A drone's arm is a square aluminium tube, 10 mm outside and 8 mm inside, held between two hub plates by two M3 bolts that pass vertically through it, 6.8 and 43 mm from its inner end. This part fills the tube there, so that tightening doesn't crush the wall. Each bolt is tightened to 1 N m, about 1.7 kN of clamp, and a hard landing adds up to 315 N. A rubber-lined wire slot in the tube's side wall begins 47.5 mm from the same end and must stay open. The part goes in from that end, stays for good and should add little weight; 2,400 are needed a year.

The insert has to carry clamp force across an 8 mm bore without weighing much. Phenolic laminate takes glue and has half the density of aluminium. Spread over some 53 mm² round a bolt, the clamp and a hard landing, together 2.0 kN, make about 38 MPa, which it bears easily.

It is 7.8 mm square, leaving 0.1 mm a side for glue. Made from square rod of that section, the piece is only sawn, chamfered and drilled in a jig.

At 47 mm long it starts flush with the tube's end, covers both bolts and stops 0.5 mm short of the slot's lining. The outer hole keeps 2.4 mm of material to the end face. The four edges of the leading end have a 0.8 mm chamfer, so it enters the tube easily. Both holes are 3.2 mm, and pins through them line the insert up with the tube while the glue sets.

The model, in CadQuery:

```python
"""Arm insert. It lies along x, measured from the hub's axis; the tube's inner end is at x = 25, and the bolts run along z."""

import math
import cadquery as cq

CLEAR = {2: 2.2, 2.5: 2.7, 3: 3.2, 4: 4.2}
ARM_ROOT_R = 25
STACK_PITCH = 45  # side of a square about the hub's axis; the inner bolt is as far out as its corners
ARM_BOLT_R = (STACK_PITCH / math.sqrt(2), 68)
INSERT_L = 47
INSERT_W = 7.8
INSERT_LEAD = 0.8
first = ARM_ROOT_R
last = ARM_ROOT_R + INSERT_L
holes = ARM_BOLT_R

result = (
    cq.Workplane("YZ", origin=(first, 0, 0))
    .rect(INSERT_W, INSERT_W)
    .extrude(last - first)
    .faces(">X")
    .edges()
    .chamfer(INSERT_LEAD)
    .copyWorkplane(cq.Workplane("XY", origin=(0, 0, INSERT_W / 2)))
    .pushPoints([(x, 0) for x in holes])
    .hole(CLEAR[3])
)
```
